Please close a service hole in the side of a painting robot's arm. Through this 12 mm hole a fitter drives out a cylinder pin with a drift, perhaps once in several years. For the rest of the time paint mist must stay out.

The hole is in a flat aluminium plate, 30 mm thick, that can be tapped. Measured from its centre, the plate's front edge is 16 mm ahead. An oil block stands on the plate from 36 mm below the hole downward, starting 18 mm behind it. Nothing else is near.

There is no load beyond a knock from a hand or a hose. Hoses brush along this face, so nothing should catch them. The outside is painted and wiped with solvent. One is needed for each machine, 20 a year.

This is a lid without load, so it is a flat piece laser-cut from 3 mm aluminium 6061, the same metal family as the arm plate under it.

It measures 50 × 40 mm with 4 mm corners. It reaches 8 mm ahead of the hole's centre, which overlaps the hole by 2 mm and stays 8 mm inside the plate's edge. Below, it ends 13 mm above the oil block.

Only 10 mm of plate lies between hole and front edge, too little for a screw with a sound thread and some cover round its head. Both M4 screws therefore sit 32 mm behind the hole, 22 mm apart. Their countersinks are 2.2 mm deep in the 3 mm sheet, so the heads lie flush and no hose catches on them.

The lid itself stands 3 mm proud of the plate, and a square rim of that height can catch a hose even though the screws are flush. Its outer edge therefore has a 1 mm chamfer all round, milled in the same set-up as the countersinks.

The part in FreeCAD (millimetres):

```python
"""Pin cover. Closes the way to the elbow cylinder's foot pin.

The origin lies on the arm's shoulder axis, midway through the arm's width: x forward, y out of the plate, z up the arm.
The hole's centre is at x 54, z 140, and the plate's outer face at y 88.
"""

import FreeCAD as App
import Part
from FreeCAD import Vector

CLEAR = {3: 3.4, 4: 4.5, 5: 5.5, 6: 6.6, 8: 9, 10: 11, 12: 13.5, 16: 17.5, 20: 22}
ARM_Y = 58
ARM_T = 30
PIN_COVER, PIN_COVER_SCREWS = (12, 62, 117, 157, 3), ((22, 126), (22, 148))     # the lid's edges in x and in z, and its thickness; x and z of each screw
Y = Vector(0, 1, 0)


def countersink(shape, points, way, size, through):
    for p in points:
        shape = shape.cut(Part.makeCylinder(CLEAR[size] / 2, through, p, way))
        shape = shape.cut(Part.makeCone(2.24 * size / 2, CLEAR[size] / 2, (2.24 * size - CLEAR[size]) / 2, p, way))
    return shape


ARM_OUT = ARM_Y + ARM_T


def on_y(y, points):
    return [Vector(x, y, z) for x, z in points]


x0, x1, z0, z1, t = PIN_COVER
cover = Part.makeBox(x1 - x0, t, z1 - z0, Vector(x0, ARM_OUT, z0))
cover = cover.makeFillet(4, [e for e in cover.Edges if e.BoundBox.YLength > t / 2])
cover = cover.makeChamfer(1, [e for e in cover.Edges if e.CenterOfMass.y > ARM_OUT + t - 0.01])     # all round the outer face, so that no hose catches on the rim
cover = countersink(cover, on_y(ARM_OUT + t, PIN_COVER_SCREWS), -Y, 4, t)

result = cover
Part.show(result)
```
